On a tracked carrier, the front screw of each fender falls just ahead of the steel hull, where there is nothing to screw into. This piece gives that screw a hold.

- It is carried by the vertical rear edge of a 2 mm aluminium nose panel; that edge is the datum.
- The M6 screw lies 28.6 mm behind it and comes from outside.
- Its thread is a bought closed clinch nut for an 8.75 mm hole, with an 11.1 mm flange, fitted from inside.
- The hull's side plate begins 45 mm behind the datum. The new piece's outer face must be level with it, because one thin cover lies on both.
- Someone tugging at the fender pulls the screw outward with 200 N.
- Rain and mud outside; 200 a year.

Since the panel is aluminium, the tab is too: 5052 that can be welded straight to the panel's edge. It is a flat rectangle, 42 mm long and 32 mm high, with 3 mm corner radii.

The tab does not hold the nut itself. Its weld runs along the front edge, of which the corner radii leave 26 mm, and the screw would pull 28.6 mm behind it: 200 N × 28.6 = 5.7 N m. The tab's 5 mm would bear that at 53 MPa, but the panel's 2 mm would be at 330. Beside a weld this alloy softens to a yield of about 65, so a tug at the fender would fold the panel's edge.

The nut therefore sits on the hull, whose designer is asked for a strip of 5 mm steel, 50 × 32 mm, at the tab's height. It is welded behind the hull's plate (also 5 mm thick) and reaches 30 mm ahead of it, with the nut at mid-height, 16.4 mm ahead of the plate. There the pull gives 200 N × 16.4 = 3.3 N m, and 25 MPa in the strip. The strip is welded from inside, along its rear end and the 20 mm of its upper and lower edges that lie on the plate; a bead along the plate's front edge would stand in the tab's way. The model below still lacks the strip and its hole for the nut. The tab alone gives the screw no hold, so the strip must be settled before the tab is made.

An M6 × 20 screw clamps the tab between cover and strip. The tab's 5 mm fill the room between them; a thinner one would leave a gap, which the screw would close by bending the panel.

The length of 42 mm leaves a gap of 3 mm before the hull's plate, so the nose can be lifted off without catching. The tab's hole stands at mid-height, with at least 9 mm of metal between it and any edge. At 8.75 mm it leaves the screw 1.4 mm all round, because tab and nut sit on two different weldments.

The blank is laser-cut, and its hole with it. The nut's hole in the steel strip, also 8.75 mm, is drilled, because a clinch nut needs a true, round hole to grip.

The model, in CadQuery:

```python
"""Nose tab. x runs to the rear, and the panel's edge, the datum, lies at x = -605; y points up, and z runs through the thickness."""

import math
import cadquery as cq

SIDE_THREAD = 6
NUT_HOLE = {6: 8.75, 8: 10.5}  # the nut sits in the hull's strip; in the tab the same hole gives its screw play
SIDE_T = 5
CHEEK_Y = -605
NOSE_TAB = (42, 32)
ROOF_LINE = [(-600, 316), (-58, 398), (-8, 398), (447, 248)]
SLOPES = {"front": ROOF_LINE[:2], "rear": ROOF_LINE[2:]}
FLANGE_SCREWS = {"front": (26, 152, 278, 404), "rear": (120, 280, 440)}
FLANGE_SCREW_H = 14


def toward(point, length, angle):
    return (point[0] + length * math.cos(math.radians(angle)), point[1] + length * math.sin(math.radians(angle)))


def bearing_of(a, b):
    return math.degrees(math.atan2(b[1] - a[1], b[0] - a[0]))


def on_roof(slope, along, above):
    """A point so far along a fender's slope, and so far above its top face."""
    angle = bearing_of(*SLOPES[slope])
    return toward(toward(SLOPES[slope][0], along, angle), above, angle + 90)


FENDER_SCREWS = [on_roof(slope, along, FLANGE_SCREW_H) for slope in SLOPES for along in FLANGE_SCREWS[slope]]


tab = (
    cq.Workplane("XY")
    .moveTo(CHEEK_Y + NOSE_TAB[0] / 2, FENDER_SCREWS[0][1])
    .rect(*NOSE_TAB)
    .extrude(SIDE_T)
    .edges("|Z")
    .fillet(3)
    .faces(">Z")
    .workplane(origin=(0, 0, 0))
    .pushPoints(FENDER_SCREWS[:1])
    .hole(NUT_HOLE[SIDE_THREAD])
)

result = tab
```
